This shaft is the output of a toy robot's gearbox. All positions run from its left end.

Three acetal pieces, each bored 1.485 mm, must turn with it: a drive coupling over the first 4.8 mm, a gear from 13.3 to 16.8, and a second coupling from 25.0 to the right end at 30.0. The gear is pushed on from the left and needs a positive stop at 16.8. Between that stop and the second coupling, whose face lies at 23.1, a further gear 5.5 mm long and bored 1.58 spins freely at about 2,500 rpm. It slides on from the right and needs 0.3 mm of end float.

The shaft itself turns at 94 rpm and carries up to 8 mN m. It runs dry, indoors, in a child's hands. We build 200,000 robots a year.

Three pieces must grip the shaft and one must spin on it, all on one diameter. I take 1.5 mm wire. At 8 mN m its shear is 16 x 8 / (π x 1.5³) = 12 MPa, so strength decides nothing; the fits do.

A smooth press on 0.015 mm of interference could creep loose in acetal. The wire is therefore knurled to 1.55 mm under the three fixed pieces, so that it bites. The free gear's 1.58 mm bore still slips over those crests on its way in.

The stop is a collar 2.4 mm across and 0.5 long, from 16.8 to 17.3 mm. That leaves 5.8 mm up to the coupling for a 5.5 mm gear, which is the float asked for. Upsetting the collar on a cold header wastes no metal, where turning would start from 2.4 mm bar. This calls for a soft heading steel, C10C, nickel plated against rust. Chamfers of 0.2 mm lead the pieces on.

CAD program (CadQuery, mm):

```python
"""Gear shaft, its left end at z = 0. Knurled to 1.55 mm over the crests, as plated, under both couplings and the white gear (the fixed one, from 13.3 to 16.8); drawn plain.
The constants ending in _X run from the white gear's left face."""

import cadquery as cq

SHAFT = 1.5
SHAFT_EDGE = 0.2
GEAR_SHAFT_X = -13.3
GEAR_SHAFT_LENGTH = 30.0
WHITE_X = 0.0
WHITE_LENGTH = 3.5
COLLAR, COLLAR_X, COLLAR_LENGTH = 2.4, WHITE_X + WHITE_LENGTH, 0.5  # on the gear shaft: the white gear is pressed home against it


def shaft(length):
    return cq.Workplane("XY").circle(SHAFT / 2).extrude(length).edges("%CIRCLE").chamfer(SHAFT_EDGE)


start = COLLAR_X - GEAR_SHAFT_X
collar = cq.Workplane("XY").workplane(offset=start).circle(COLLAR / 2).extrude(COLLAR_LENGTH)

result = shaft(GEAR_SHAFT_LENGTH).union(collar)
```
